The painted front wall of a machine's electrical box has a threaded M6 fixing near each upper corner. A small trim tab is wanted to cover each one and to hang down from it as a contrasting accent on the wall.

- One M6 flange bolt, with a flange of 14 mm, holds the tab flat on the wall.
- On one side a cable gland, 22 mm over its corners, sits 24 mm inboard of the fixing and 46 mm below it. A spanner must still get round it.
- The same tab must fit left and right.
- It lives outdoors, and people brush past it.

The quantity is 600 a year.

It carries no load, so the shape follows the bolt and the gland. The tab is 22 mm wide round the fixing, which leaves a 4 mm border outside the bolt's flange. It starts 11 mm above the hole and hangs 57 mm below it.

From 24 mm below the hole it tapers to a point. Beside the gland its edge has drawn in to about 5 mm from the centreline, which leaves 8 mm for the spanner; a straight tab would leave 2 mm.

The outline is symmetrical, so one part serves both corners. The upper corners are rounded by 6 mm and the point by 2 mm, for the people who brush past.

I have it cut by laser from 3 mm S235, tumbled until its edges are broken by about 0.3 mm, and then painted black. Straight from the laser its edges would be sharp all round: they could scratch those people, and paint would lie thin on them and let rust in. The sheet is stiff enough to stay flat under one bolt, through a 6.6 mm hole.

CAD program (CadQuery, mm):

```python
"""Box tab. Black tab on each front corner of the box."""

import cadquery as cq

CLEAR = {3: 3.4, 4: 4.5, 5: 5.5, 6: 6.6, 8: 9, 10: 10.5, 12: 12.5}  # clearance holes
SHEET = 3

# Drawn with square edges: tumbling breaks them by about 0.3 before the paint
part = (
    cq.Workplane("XY")
    .polyline([(-11, 11), (-11, -24), (0, -62), (11, -24), (11, 11)])
    .close()
    .extrude(SHEET)
)
part = part.edges("|Z and (not <Y)").fillet(6)
part = part.edges("<Y").fillet(2)  # the tip
part = part.faces(">Z").workplane(origin=(0, 0, SHEET)).hole(CLEAR[6])

result = part
```
